On a robot tool changer's tool half, this housing keeps a field of live contact pads dry and takes a 250 N snag on its cable; 400 are needed a year. From the rim seat and the module's face, in mm, it fits a pocket 21.1 wide, 10.2 high and 11 deep with its roof 15 down, where two M3 screws arrive 6.5 inside the seat and 6.4 either side of centre; neighbours leave 46 of width. A carrier 27.6 × 32.6 × 8, centred 22.5 out, enters from the face with a board 17.8 × 32.4 lying 11 down, its outer contacts, 2.6 thick, standing 7.5 off centre; two screws with shoulders 2.8 thick and 3.1 long hold it from behind, one 11.6 outward of its centre and 2.5 to the left, looking outward with the face up, the other diagonally opposite; a foam frame 32.7 × 37.7 round it is squeezed to 1.35 against a module 0.2 away, and an L-shaped lid, its inner faces 34 down and 44.5 out to leave 0.5 for gaskets, shuts the back and outer end with eight M3 screws, 19.5 either side of centre: in the back 11 and 33 out, in the end 5.5 and 23.5 down.

The carrier and its board must go in as one unit from the face, so the housing is open right through, with a 3 mm web for the carrier to rest on. The web's window, 18.4 × 33 mm, just passes the board. That alone would leave about 0.2 mm between the outer contacts and the metal if the carrier sat 0.2 mm off centre. Ten 4.6 mm reliefs raise it to 0.8 mm.

It is milled from 6061-T6 and anodised. The foam's recess is 33 × 38 mm and 1.15 mm deep; the 0.2 mm gap makes up the rest of the 1.35. Walls beside it are 3.5 mm.

A tenon 21 × 10 mm, 10.5 long, is part of the block, so a snag loads the tenon and not just two small screws. M4 threads in the flanks take set screws that fix the carrier, since pads need no float.

The model, in CadQuery:

```python
"""Pad housing."""

from math import radians, tan
import cadquery as cq

# diameter, pitch, core
M3 = (3, 0.5, 2.5)
M4 = (4, 0.7, 3.3)
DRILL_ANGLE = 118
LEAD_IN = 0.5
TENON_W, TENON_H, TENON_L, TENON_R, TENON_Z = 21, 10, 10.5, 3, -20
MODULE_DROP = 0.1  # modules stay this far behind the mating face
TENON_SCREWS = [(-6.5, y) for y in (-6.4, 6.4)]
MODULE_W = 45
HOUSING_L = 44
HOUSING_H = 33.5
LID_SCREW_Y = 19.5
END_SCREWS = [(y, z) for z in (-5.5, -23.5) for y in (-LID_SCREW_Y, LID_SCREW_Y)]
BACK_SCREWS = [(x, y) for x in (11, 33) for y in (-LID_SCREW_Y, LID_SCREW_Y)]
END_TAP, BACK_TAP = 6, 7.5
FIELD_X = 22.5
CARRIER, CARRIER_PLAY, CARRIER_BACK = (28, 33, 8), 0.2, -8  # length, width, corner radius
RIM = (33, 38, 10.5)
FACE_SEAL_ROOM = 1.35
PAD_RIM_DEPTH = FACE_SEAL_ROOM - 2 * MODULE_DROP
WEB_BACK, WEB_WINDOW = -11, (18.4, 33, 3.7)  # passes the board with its headers
CAVITY = (30.6, 33, 4.2)
END_WINDOW, END_WINDOW_Z = (26, 23, 4.2), -18.5
SIDE_SCREW_Z, SIDE_SCREW_L = -5, 6
CONTACT_PITCH = 5
WEB_RELIEF_D, WEB_RELIEFS = 4.6, [(side * 1.5 * CONTACT_PITCH, row * CONTACT_PITCH) for side in (-1, 1) for row in range(-2, 3)]
CARRIER_SCREWS = [(11.6, 2.5), (-11.6, -2.5)]
SHOULDER_D = 2.8
SHOULDER_HOLE = SHOULDER_D + 2 * CARRIER_PLAY


def rounded(size):
    """A rectangle (length, width, corner radius)."""
    return cq.Sketch().rect(size[0], size[1]).vertices().fillet(size[2])


def point_of(d):
    return d / 2 / tan(radians(DRILL_ANGLE / 2))


def drilled_for(thread, depth):
    """How deep the tap drill goes for a blind thread."""
    d, pitch, core = thread
    return round(depth + max(1.5, 1.6 * pitch), 1)


def tapped(thread, depth):
    """The room of a blind tapped hole along -z."""
    d, pitch, core = thread
    drilled = drilled_for(thread, depth)
    return (
        cq.Workplane("XZ")
        .polyline([
            (0, 0),
            (d / 2, 0),
            (d / 2, -depth),
            (core / 2, -depth),
            (core / 2, -drilled),
            (0, -drilled - point_of(core)),
        ])
        .close()
        .revolve(360, (0, 0), (0, 1))
        .val()
    )


def drill(room, plane, points):
    """The same room at each point of a plane."""
    return cq.Workplane(plane).pushPoints(points).eachpoint(lambda loc: room.moved(loc), True)


def field(z):
    return cq.Workplane("XY", origin=(FIELD_X, 0, z))


def block(length, height, width=MODULE_W):
    """A module's block with the tenon that two screws draw up in its pocket."""
    tenon = (
        cq.Workplane("YZ", origin=(0, 0, TENON_Z))
        .placeSketch(rounded((TENON_W, TENON_H, TENON_R)))
        .extrude(-TENON_L)
        .faces("<X")
        .edges()
        .chamfer(LEAD_IN)
    )
    screws = cq.Workplane("XY").pushPoints(TENON_SCREWS).circle(M3[0] / 2).extrude(-height)
    return (
        cq.Workplane("XY")
        .box(length, width, height)
        .translate((length / 2, 0, -height / 2))
        .union(tenon)
        .cut(screws)
    )


def side_screw(side):
    return (
        cq.Workplane("XZ", origin=(FIELD_X, side * MODULE_W / 2, SIDE_SCREW_Z))
        .circle(M4[0] / 2)
        .extrude(side * (SIDE_SCREW_L + 1))
    )


end_window = (
    cq.Workplane("YZ", origin=(FIELD_X + CAVITY[0] / 2 - 0.3, 0, END_WINDOW_Z))
    .placeSketch(rounded(END_WINDOW))
    .extrude(HOUSING_L)
)
end_plane = cq.Plane((HOUSING_L, 0, 0), (0, 1, 0), (1, 0, 0))
back_plane = cq.Plane((0, 0, -HOUSING_H), (1, 0, 0), (0, 0, -1))

housing = (
    block(HOUSING_L, HOUSING_H)
    .cut(field(0).placeSketch(rounded(RIM)).extrude(-PAD_RIM_DEPTH))
    .cut(field(0).placeSketch(rounded(CARRIER)).extrude(CARRIER_BACK))
    .cut(field(0).placeSketch(rounded(WEB_WINDOW)).extrude(WEB_BACK))
    .cut(field(0).pushPoints(WEB_RELIEFS).circle(WEB_RELIEF_D / 2).extrude(WEB_BACK))
    .cut(field(WEB_BACK).placeSketch(rounded(CAVITY)).extrude(-HOUSING_H))
    .cut(end_window)
    .cut(field(0).pushPoints(CARRIER_SCREWS).circle(SHOULDER_HOLE / 2).extrude(WEB_BACK))
    .cut(drill(tapped(M3, END_TAP), end_plane, END_SCREWS))
    .cut(drill(tapped(M3, BACK_TAP), back_plane, BACK_SCREWS))
    .cut(side_screw(1))
    .cut(side_screw(-1))
)

result = housing
```
